- Keeps a 5 g cemented lens against its seat in a metal cell.
- Datum: vertex of the lens's upper face, heights upward.
- Lens: 20 mm across; upper face convex, radius 122 mm.
- Cell: M22 × 0.5 female thread from −0.2 to +6.0, open at the top; below the thread a relief, 22.2 mm across, down to −1.3.
- The light beam is 15.4 mm across at the datum and narrows upward; reflections spoil the picture.
- Must go in from above and be run down lightly, without touching the middle of the glass.
- Indoors, 5 to 40 °C. Quantity: 2,000 a year.

A light, even hold on glass calls for a contact edge square to the thread, so both are cut in one chucking. The ring is turned from aluminium tube and black anodised against reflections.

It is M22 × 0.5 outside and 4 mm high. That gives a long enough thread to run down straight, and leaves the ring below the cell's top. The 18.5 mm bore clears the light by 1.5 mm a side. Its lower edge meets the convex glass 0.35 mm below the vertex, 0.75 mm in from the lens's rim. The wall is 1.75 mm to the thread's crests.

Two notches across the upper face, 1.5 mm wide and 0.8 deep, take a spanner that stays off the glass. Chamfers of 0.4 mm on the outer edges help the fine thread start. Threadlocker holds the setting, so the ring needn't be tight.

The model, in FreeCAD:

```python
"""Retaining ring, drawn upside down.

Z = 0 is the notched upper face, 3.65 mm above the lens's vertex; +Z points down to the lens.
"""

import FreeCAD as App
import Part
from FreeCAD import Vector

EDGE = 0.2  # broken edges
APERTURE = 18.5
RETAINER_THREAD = 22
RETAINER_H = 4
NOTCH_W, NOTCH_DEPTH = 1.5, 0.8

retainer = Part.makeCylinder(RETAINER_THREAD / 2, RETAINER_H)
rims = [e for e in retainer.Edges if isinstance(e.Curve, Part.Circle)]
retainer = retainer.makeChamfer(2 * EDGE, rims)
retainer = retainer.cut(Part.makeCylinder(APERTURE / 2, RETAINER_H))
notches = Part.makeBox(
    RETAINER_THREAD + 1,
    NOTCH_W,
    2 * NOTCH_DEPTH,
    Vector(-(RETAINER_THREAD + 1) / 2, -NOTCH_W / 2, -NOTCH_DEPTH),
)
retainer = retainer.cut(notches)  # spanner notches

result = retainer
Part.show(result)
```
